This is the fixed housing over a robot vacuum's drive wheel, in which a motor arm swings 29°. From its pivot axis: x along, y up, z across.

- Chassis posts at (x, z) = (-27, 27.5), (98, 16.5), (27.5, 56.3), for 3 mm screws; mounting plane y -1.5, post tips 2.5 higher.
- The arm enters from below. Its trunnion, 8.5 mm across, ends at z 49.7, has a 5.5 mm bore 2.8 deep, with a flat 1.4 below the axis when dropped, and pushes down with 60 N.
- The arm's motor cup, 37.6 mm across, lies about the pivot from z 6.5 to 36.5. Its gearbox has its floor at z 27.5 over the tyre; case and cover meet at z 36.5 and narrow from there by 1° and 2°.
- A 41 mm bearing ring, part of the motor cap, sits at z 5 to 10. Its 2.2 mm tapping screws lie at radius 23.8, at 21°, 118° and 145°, in ears that seat on the fender's posts at z 4.1.
- The harness is held at the cut corner of the pivot end.
- Wheel: 69 mm, z 10.5 to 26.5, axle at (53.9, -13.1) when raised.
- Stops: raised arm at (44.4, 15.5), 121 N; dropped arm's horn at x 11.9, z 43.
- Spring eye at (65.3, 23.2, 43), pulling 13.3 N toward the pivot.
- 300,000 a year; one mould slide at most.

The arm must enter from below and then be held against 60 N in that same direction. It goes up in its dropped position with the trunnion just short of the pocket, and is then slid 2.6 mm along the pivot into it; the bearing ring, fitted next, keeps it there. The axis lies only 1.5 mm above the rim, so the pocket is open there and has too little under the trunnion to hold it. A 5.3 mm stub in the pocket therefore reaches 2.4 mm into the trunnion's bore and takes the load. Flats on the stub clear the bore's flat over the whole swing.

I mould it in ABS with 1.5 mm walls. The mould opens along y. Its one slide, along z, forms the pocket, the stub and the three screw posts, since all of them lie along the pivot.

The raised arm strikes a 2 mm rib across the low roof. The rib runs on down the side wall as a knee, and three ribs on top of the roof tie it to the back wall, because a bare 1.5 mm roof would have to take the 121 N in bending.

The horn passes through a slot whose end is the drop stop. A rib under the roof runs from there to the spring's hook, so with the arm dropped the spring's pull stays between the two.

The model, in CadQuery:

```python
"""Fender."""

import math
import cadquery as cq


def polar(r, angle, about=(0, 0)):
    return about[0] + r * math.cos(math.radians(angle)), about[1] + r * math.sin(math.radians(angle))


def bearing_of(a, b):
    """The angle at which b lies from a."""
    return math.degrees(math.atan2(b[1] - a[1], b[0] - a[0]))


DRAFT = 1  # moulded walls
CORE_DRAFT = 0.75  # bores, bosses and the motor cup
RIB_DRAFT = 0.55  # the fender's ribs
SHUT_OFF = 3  # edges where core and cavity shut on each other
PIVOT = (0, 0)
SWING = 29  # from the drop stop to ride height
OVER_TYRE_Z = 27.5
SEAM_Z = 36.5
LEDGE_Z = 45.4
COVER_DRAFT = 2
BULGE = ((40, -24), 17)
CROWN = ((4.3, 7.5), 7.8)
TAP_PILOT = 1.85
SCREW_BOSS_D = 4.8
TRUNNION_Z = 49.7
STUB_BORE, STUB_PLAY, STUB_Z, STUB_CORE = 5.5, 0.1, 47.3, 1.5  # the trunnion turns on a stub of the fender: its bore, the play a side, the stub's tip and core
HORN_Z = 41.7
HORN_T = 2.6
HORN = [(11.9, 10.5), (11.9, 24.1), (7.6, 24.1), (7.6, 23.2), (9.4, 22.6), (9.4, 21.8), (7.4, 20.2), (2.5, 14)]
WALL = 1.5
RIM_Y, LOW_ROOF, HIGH_ROOF = -1.5, 19.5, 25.5
LEFT_X, STEP_X, RIGHT_X = -23, 82, 94.5
BACK_Z, STEP_Z, PIVOT_WALL_Z, SIDE_Z = 7, 32, 49.5, 52
SLANT = (-10.3, 45), (LEFT_X, 39.3)  # the cut corner at the pivot end
NOSE_R, TAIL_R, STEP_R, EDGE_R = 11, 17, 6.5, 2.5
HUMP_R, HUMP_Z = 21.2, 38.8  # over the motor cup
EAR_T, EAR_SEAT, EAR_BLEND = 5, 2.5, 1.2
EARS = [((-27, 27.5), 0, 10, 7, 3.6), ((98, 16.5), 180, 10, 6.6, 3.6), ((27.5, 56.3), 270, 11.6, 8.6, 4.6)]  # hole, way to the wall, width, counterbore, bore
EAR_REACH = [LEFT_X - EARS[0][0][0], EARS[1][0][0] - RIGHT_X, EARS[2][0][1] - SIDE_Z]
REBATE_X, REBATE_W, REBATE_H = (13, 27), 0.6, 1  # inside the rim, from these places on side wall and back wall; it laps the chassis
PAD_R, PAD_Z, PAD_BLEND, POCKET_D, RING_PLAY = 5.9, 51.3, 1.2, 8.62, 0.3
POCKET_Z, FIT_SHIFT = TRUNNION_Z + 0.2, 2.6  # the pocket's floor, and how far the arm is slid along the pivot to enter it
HAUNCH, DOUBLER = [(-8.4, 48.7), (-8.4, STUB_Z), (7.2, STUB_Z), (11.4, 51.1), (7, SIDE_Z)], 0.7  # the wall is thicker inside where it bears most
SLOT_FROM, SLOT_PLAY = -7.5, 0.6  # the horn's slot
HOOK = [(55, 19), (64.4, 19), (64.4, 23.6), (66.2, 24.4), (66.2, 25.6), (62, 25.6), (61.9, 22.2), (60.4, 20.4)]  # the spring's hook on the roof
GUIDE_AT, GUIDE_W, GUIDE_H, GUIDE_T, GUIDE_POST = 5.2, 6.4, 5.6, 1.8, 2.2  # harness finger on the cut corner
GUIDE_TOP, GUIDE_R, KEEPER_L, KEEPER_W = 18.8, 1.5, 6, 2.4  # its rounded tip, and the tab there
STOP_X, STOP_T, STOP_Z = 45.4, 2, 30.5  # ride stop: a rib across the low roof
KNEE_Y, KNEE_Z = 1, 47.3  # it runs on down the side wall
BRACES, BRACE_T, BRACE_H, BRACE_Z = [-5, 0, 5], 1.2, 1.5, 39.8  # ribs on top of the roof, along from the stop; they end at the spring
BULKHEAD_X, BULKHEAD_Y, BULKHEAD_PLAY, ROOF_RIB_H = 20.4, 8.4, 0.3, 1.4  # between motor cup and tyre
CAP_D = 41
CAP_TOP = 10
CAP_SCREW_R, CAP_SCREW_WAYS = 23.8, [118, 145, 21]  # the motor cap's three screws: their radius and angles about the pivot
CAP_SCREWS = [polar(CAP_SCREW_R, way) for way in CAP_SCREW_WAYS]
POST_Z = 4.1
SPRING_Z = HORN_Z + HORN_T / 2


def tan(angle):
    return math.tan(math.radians(angle))


def peg(at, d, z0, z1, angle=CORE_DRAFT):
    """A round boss or core pin, d across at z0, narrowing toward z1."""
    foot, way, high = (*at, z0), (0, 0, math.copysign(1, z1 - z0)), abs(z1 - z0)
    if angle:
        return cq.Solid.makeCone(d / 2, d / 2 - high * tan(angle), high, foot, way)
    return cq.Solid.makeCylinder(d / 2, high, foot, way)


def mouth(at, d, z, way, lead=0.3):
    """The lead-in chamfer of a hole that starts at z and goes in that way."""
    return peg(at, d + 2 * lead, z, z + way * (lead + 0.1), 45)


RIM_PLANE = cq.Plane((0, RIM_Y, 0), (1, 0, 0), (0, 1, 0))
SLANT_ANGLE = bearing_of(SLANT[1], SLANT[0])


def over_rim(at=(0, 0), way=0, y=RIM_Y):
    """A workplane at y, with x running from at (x, z) along way. It faces the rim, so what rises to the roof is extruded by a negative length."""
    x, z = polar(1, way)
    return cq.Workplane(cq.Plane((at[0], y, at[1]), (x, 0, z), (0, -1, 0)))


def flared(corners, y0, y1):
    """A block through corners in x and z, drawn at y0 and widening with draft toward y1."""
    high = y1 - y0
    return over_rim(y=y1).polyline(corners).close().offset2D(high * tan(DRAFT), "intersection").extrude(high, taper=DRAFT)


def plan_of(corners, inset):
    """An outline through corners (x, z, radius), set in by inset."""
    arcs = []
    for i, (x, z, r) in enumerate(corners):
        a, b = bearing_of(corners[i - 1], (x, z)), bearing_of((x, z), corners[(i + 1) % len(corners)])
        turn = (b - a + 180) % 360 - 180
        r = math.copysign(r, turn)
        centre = polar(r / math.cos(math.radians(turn / 2)), a + turn / 2 + 90, (x, z))
        arcs.append([polar(r - inset, way - 90, centre) for way in (a, a + turn / 2, a + turn)])
    plan = over_rim().moveTo(*arcs[-1][2])
    for start, middle, end in arcs:
        plan = plan.lineTo(*start).threePointArc(middle, end)
    return plan.close()


def fender_body(inset=0):
    """The fender as one solid; set in by its wall, the room inside."""
    housing = [(LEFT_X, BACK_Z, EDGE_R), (RIGHT_X, BACK_Z, EDGE_R), (RIGHT_X, STEP_Z, EDGE_R)]
    stepped = housing + [(STEP_X, STEP_Z, 1.5), (STEP_X, SIDE_Z, 6), (9.5, SIDE_Z, 2), (7, PIVOT_WALL_Z, 1), (-7.6, PIVOT_WALL_Z, 2), (*SLANT[0], 1), (*SLANT[1], EDGE_R)]
    wheel_housing = (
        over_rim(((LEFT_X + RIGHT_X) / 2, (BACK_Z + STEP_Z) / 2))
        .rect(RIGHT_X - LEFT_X - 2 * inset, STEP_Z - BACK_Z - 2 * inset)
        .extrude(RIM_Y - HIGH_ROOF + inset, taper=DRAFT)
        .faces(">Y").edges("<X").fillet(NOSE_R - inset)
        .faces(">Y").edges(">X").fillet(TAIL_R - inset)
        .edges().filter(lambda e: e.Center().y > RIM_Y + 1 and abs(e.tangentAt(0.5).z) < 0.5)
        .fillet(EDGE_R - inset)
    )
    x, y, r = STEP_X - STEP_R - 0.2, LOW_ROOF - STEP_R + 0.1, STEP_R - inset
    step_round = (
        cq.Workplane("XY")
        .moveTo(x, y + r)
        .lineTo(x, y + 2 * STEP_R)
        .lineTo(x + 3 * STEP_R, y + 2 * STEP_R)
        .lineTo(x + 3 * STEP_R, y)
        .lineTo(x + r, y)
        .threePointArc(polar(r, 45, (x, y)), (x, y + r))
        .close()
        .extrude(SIDE_Z + 1)
    )
    hump_r, hump_foot = HUMP_R - inset, LOW_ROOF - 2 * WALL
    half = math.sqrt(hump_r**2 - hump_foot**2)
    hump = (
        cq.Workplane("XY", origin=(0, 0, STEP_Z - 2 * EDGE_R))
        .moveTo(half, hump_foot)
        .threePointArc((0, hump_r), (-half, hump_foot))
        .close()
        .extrude(HUMP_Z - inset - STEP_Z + 2 * EDGE_R)
    )
    return (
        plan_of(stepped, inset)
        .extrude(RIM_Y - LOW_ROOF + inset, taper=DRAFT)
        .cut(step_round)
        # the wheel housing takes over here
        .cut(cq.Workplane("XY", origin=(0, 0, -2 * EDGE_R)).box(3 * RIGHT_X, 3 * HIGH_ROOF, STEP_Z, centered=(True, True, False)))
        .cut(cq.Workplane("XY", origin=(STEP_X + 2, 0, STEP_Z)).box(STEP_X, 3 * HIGH_ROOF, STEP_Z, centered=(False, True, True)))
        .union(wheel_housing)
        .union(hump)
    )


def on_slant(y):
    """A workplane at y on the cut corner: x runs up the slant, with 0 at its top, and y points out of it."""
    return over_rim(SLANT[0], SLANT_ANGLE, y)


def ride_stop_y():
    """How high the gearbox's seam stands under the ride stop, with the arm folded."""
    (a, ra), (b, rb) = BULGE, CROWN
    normal = bearing_of(a, b) - math.degrees(math.acos((ra - rb) / math.dist(a, b)))
    x, y = polar(ra, normal + SWING, polar(math.hypot(*a), bearing_of(PIVOT, a) + SWING))
    return y - (STOP_X - STOP_T / 2 - x) / tan(normal + SWING)


def stub_plan():
    """The stub in the trunnion's bore, which is flat where the rim would show it; the stub clears that flat over the whole swing."""
    flat = cq.Location((0, RIM_Y + 0.1 + 3 * STUB_PLAY - STUB_BORE / 2, 0))
    return (
        cq.Sketch()
        .circle(STUB_BORE / 2 - STUB_PLAY)
        .push([cq.Location((0, 0, 0), (0, 0, 1), turn) * flat for turn in (0, SWING)])
        .rect(2 * STUB_BORE, STUB_BORE, mode="s")
        .reset()
        .vertices()
        .fillet(0.5)
    )


def across(x, corners, thick, outside=False):
    """A rib across the fender at x, through corners in y and z. It is this thick at the low roof, and drafted toward the core, or outside toward the cavity."""
    half = lambda y: thick / 2 + (LOW_ROOF - y if outside else y - LOW_ROOF) * tan(RIB_DRAFT)
    sides = [(x + side * half(y), y) for side, y in ((-1, RIM_Y), (1, RIM_Y), (1, HIGH_ROOF), (-1, HIGH_ROOF))]
    return (
        cq.Workplane("YZ", origin=(x, 0, 0))
        .polyline(corners)
        .close()
        .extrude(thick, both=True)
        .intersect(cq.Workplane("XY").polyline(sides).close().extrude(SIDE_Z))
    )


def pivot_pad():
    """The pad behind the trunnion's pocket, blended into the wall."""
    foot = PIVOT_WALL_Z - 0.3
    base = (
        cq.Workplane("XY", origin=(0, -PAD_R, foot))
        .slot2D(4 * PAD_R + 3 * PAD_BLEND, 2 * PAD_R + 3 * PAD_BLEND, 90)
        .extrude(-0.5)
    )
    root = cq.selectors.BoxSelector((-PAD_R - 0.1, -4 * PAD_R, foot - 0.1), (PAD_R + 0.1, 4 * PAD_R, foot + 0.1), boundingbox=True)
    return (
        cq.Workplane("XY", origin=(0, -PAD_R, foot))
        .slot2D(4 * PAD_R, 2 * PAD_R, 90)
        .extrude(PAD_Z - foot)
        .faces(">Z").edges().fillet(0.4)
        .union(base)
        .edges(root).fillet(PAD_BLEND)
        .intersect(cq.Workplane("XY", origin=(0, RIM_Y, foot)).box(4 * PAD_R, 4 * PAD_R, 4 * PAD_R, centered=(True, False, True)))
    )


def finger_lean():
    """Bounds the harness finger: its edge under the keeper is drafted toward the rim."""
    high = GUIDE_TOP + 1 - RIM_Y
    grown = 2 * high * tan(SHUT_OFF)
    return on_slant(GUIDE_TOP + 1).moveTo(-GUIDE_AT, GUIDE_H).rect(GUIDE_W + grown, 4 * GUIDE_T + grown).extrude(high, taper=SHUT_OFF)


def keeper():
    """The tab that keeps the harness under the finger."""
    length = GUIDE_W / 2 + KEEPER_L
    return (
        on_slant(GUIDE_TOP)
        .moveTo(-GUIDE_AT - length / 2, GUIDE_H - GUIDE_T / 2)
        .rect(length, GUIDE_T - 0.4)
        .extrude(KEEPER_W)
        .edges("|Y")
        .fillet(0.5)
    )


def hook_window(y0, y1):
    """The steel that forms the hook's round neck and the underside of its barb comes through the roof here."""
    neck = HOOK[1][0] - HORN_T / 2
    length = HOOK[3][0] - neck + 0.2
    round_neck = over_rim((neck - 0.02, SPRING_Z), y=y0).circle(HORN_T / 2).extrude(y0 - y1)
    return over_rim((neck + 0.3 + length / 2, SPRING_Z), y=y0).rect(length, HORN_T + 0.8).extrude(y0 - y1).cut(round_neck)


def fender_openings():
    """The trunnion's pocket, the seat of the cap's ring, the holes of its screws, the horn's slot and the window under the hook."""
    ring_r = (CAP_D + RING_PLAY) / 2
    openings = (
        cq.Workplane("XY", origin=(0, 0, BACK_Z - 1))
        .moveTo(-ring_r, -CAP_D / 2)
        .lineTo(ring_r, -CAP_D / 2)
        .lineTo(ring_r, 0)
        .threePointArc((0, ring_r), (-ring_r, 0))
        .close()
        .extrude(CAP_TOP - BACK_Z + 1)
        .union(peg(PIVOT, POCKET_D, PIVOT_WALL_Z - 2 * WALL, POCKET_Z, 0))
    )
    for at in CAP_SCREWS:
        openings = openings.union(peg(at, TAP_PILOT, POST_Z, BACK_Z + 2 * WALL)).union(mouth(at, TAP_PILOT, POST_Z, 1))
    slot = cq.Workplane("XY", origin=(SLOT_FROM, LOW_ROOF - WALL - 1, HUMP_Z)).box(
        HORN[0][0] - SLOT_FROM, WALL + 2, HORN_Z + HORN_T + SLOT_PLAY - HUMP_Z, centered=False
    )
    return openings.union(slot).union(hook_window(LOW_ROOF - WALL - 0.1, LOW_ROOF))


under_roof, under_high_roof = LOW_ROOF - WALL, HIGH_ROOF - WALL
fender = fender_body()

# three ears for the chassis screws, blended into the wall
for (at, way, width, _, _), reach in zip(EARS, EAR_REACH):
    half, wall_x = width / 2, reach + 0.1
    wing = half + 1.5 * EAR_BLEND
    ear = (
        over_rim(at, way)
        .moveTo(0, half)
        .threePointArc((-half, 0), (0, -half))
        .lineTo(wall_x - EAR_BLEND, -half)
        .tangentArcPoint((EAR_BLEND, -EAR_BLEND))
        .lineTo(wall_x, -wing)
        .lineTo(wall_x + WALL - 0.3, -wing)
        .lineTo(wall_x + WALL - 0.3, wing)
        .lineTo(wall_x, wing)
        .lineTo(wall_x, half + EAR_BLEND)
        .tangentArcPoint((-EAR_BLEND, -EAR_BLEND))
        .close()
        .extrude(-EAR_T, taper=DRAFT)
    )
    fender = fender.union(ear)
fender = fender.union(pivot_pad())

# harness finger on its post, and the keeper at its tip
post = on_slant(RIM_Y).moveTo(-GUIDE_AT, (GUIDE_H - 0.5) / 2).rect(GUIDE_W, GUIDE_H + 0.5).extrude(-GUIDE_POST, taper=CORE_DRAFT)
guide = (
    on_slant(RIM_Y)
    .moveTo(-GUIDE_AT - 1, GUIDE_H - GUIDE_T / 2)
    .rect(GUIDE_W + 2, GUIDE_T)
    .extrude(RIM_Y - GUIDE_TOP, taper=CORE_DRAFT)
    .intersect(finger_lean())
    .faces(">Y").edges(">X").fillet(GUIDE_R)
)
fender = fender.union(post).union(guide).union(keeper())

# spring hook: its neck is round where the spring's eye bears
hook = cq.Workplane("XY", origin=(0, 0, HORN_Z)).polyline(HOOK).close().extrude(HORN_T)
fender = fender.union(hook.cut(hook_window(LOW_ROOF, HOOK[2][1])))

# ribs on the roof that hang the ride stop on the step, and run on over the tyre to the back wall
crest, foot = HIGH_ROOF + BRACE_H, LOW_ROOF - 0.5
brace = [(foot, BACK_Z + 1), (HIGH_ROOF - EDGE_R / 2, BACK_Z + 0.8), (crest, BACK_Z + 2 * EDGE_R), (crest, STEP_Z - 1), (LOW_ROOF + 0.6, BRACE_Z), (foot, BRACE_Z + 0.1)]
for along in BRACES:
    fender = fender.union(across(STOP_X + along, brace, BRACE_T, outside=True))

# posts for the cap's screws
for at in CAP_SCREWS:
    fender = fender.union(peg(at, SCREW_BOSS_D + 0.15, BACK_Z + WALL, POST_Z))

fender = fender.cut(fender_body(WALL))
for (x, z), _, _, counterbore, bore in EARS:
    at = x, -z
    for core in (peg(at, counterbore, 0, EAR_SEAT), mouth(at, counterbore, 0, 1), peg(at, bore, EAR_SEAT, EAR_T + 1)):
        fender = fender.cut(core.moved(RIM_PLANE.location))

# rebate in the rim
lapped = (
    over_rim(y=RIM_Y - 1)
    .polyline([(REBATE_X[1], 0), (2 * RIGHT_X, 0), (2 * RIGHT_X, 2 * SIDE_Z), (REBATE_X[0], 2 * SIDE_Z), (REBATE_X[0], STEP_Z)])
    .close()
    .extrude(-REBATE_H - 1, taper=DRAFT)
)
fender = fender.cut(fender_body(WALL - REBATE_W).intersect(lapped))

# the wall is thickened inside round the pocket, down to the stub's tip
mid_wall = fender_body(WALL / 2)
fender = fender.union(flared(HAUNCH, RIM_Y, LOW_ROOF).intersect(mid_wall))

# so are the wall behind the rear ear and the arch over the cap's seat
pad_x, pad_z, pad_half = RIGHT_X - WALL - DOUBLER, EARS[1][0][1] + 1, (EARS[1][2] + 5) / 2
pad = [(pad_x, pad_z - pad_half), (pad_x + WALL, pad_z - pad_half), (pad_x + WALL, pad_z + pad_half), (pad_x, pad_z + pad_half)]
fender = fender.union(flared(pad, RIM_Y + REBATE_H, LOW_ROOF).intersect(mid_wall))
arch_z = BACK_Z + WALL + DOUBLER + 0.2
arch = [(LEFT_X, arch_z - WALL - DOUBLER), (BULKHEAD_X, arch_z - WALL - DOUBLER), (BULKHEAD_X, arch_z), (LEFT_X, arch_z)]
fender = fender.union(flared(arch, BULKHEAD_Y + 2, HIGH_ROOF).intersect(mid_wall))

# ride stop: its edge follows the draft of case and cover; it bears up to 170 N on the wheel, which is 206 N here
seam, root, high_root, side = ride_stop_y(), under_roof + 0.5, under_high_roof + 0.5, SIDE_Z - WALL + 0.2
low, high = seam + (SEAM_Z - STOP_Z) * tan(DRAFT), seam - (LEDGE_Z - SEAM_Z) * tan(COVER_DRAFT)
fender = fender.union(across(STOP_X, [(root, STOP_Z), (root, side), (KNEE_Y, side), (high - 2, KNEE_Z), (high, KNEE_Z - 0.1), (high, LEDGE_Z), (seam, SEAM_Z), (low, STOP_Z)], STOP_T))

# bulkhead: it ties the back wall to the roof, and takes a push on the tyre's side from the gearbox's floor
thrust, rib = OVER_TYRE_Z - BULKHEAD_PLAY, under_roof - ROOF_RIB_H
fender = fender.union(across(BULKHEAD_X, [(BULKHEAD_Y, BACK_Z + 1), (high_root, BACK_Z + WALL), (high_root, STEP_Z - WALL), (root, STEP_Z - 1), (root, side), (rib, side), (rib, thrust), (BULKHEAD_Y + 3, thrust - 0.1), (BULKHEAD_Y, thrust - FIT_SHIFT - 0.5)], BRACE_T))

# rib from the drop stop to the hook, which carries the spring's pull between them
fender = fender.union(
    cq.Workplane("XY", origin=(HORN[0][0], rib, SPRING_Z)).box(
        HOOK[1][0] - HORN_T / 2 - 0.5 - HORN[0][0], ROOF_RIB_H + 0.5, WALL, centered=(False, False, True)
    )
)
fender = fender.cut(fender_openings())

# stub in the trunnion's bore: it keeps the arm from leaving the pocket at the rim
stub = (
    cq.Workplane("XY", origin=(0, 0, POCKET_Z))
    .placeSketch(stub_plan())
    .extrude(STUB_Z - POCKET_Z, taper=CORE_DRAFT)
    .faces("<Z").edges().chamfer(0.3)
    .cut(peg((0, STUB_CORE / 2), STUB_CORE, STUB_Z, POCKET_Z))  # cored against sink
)
result = fender.union(stub)
```
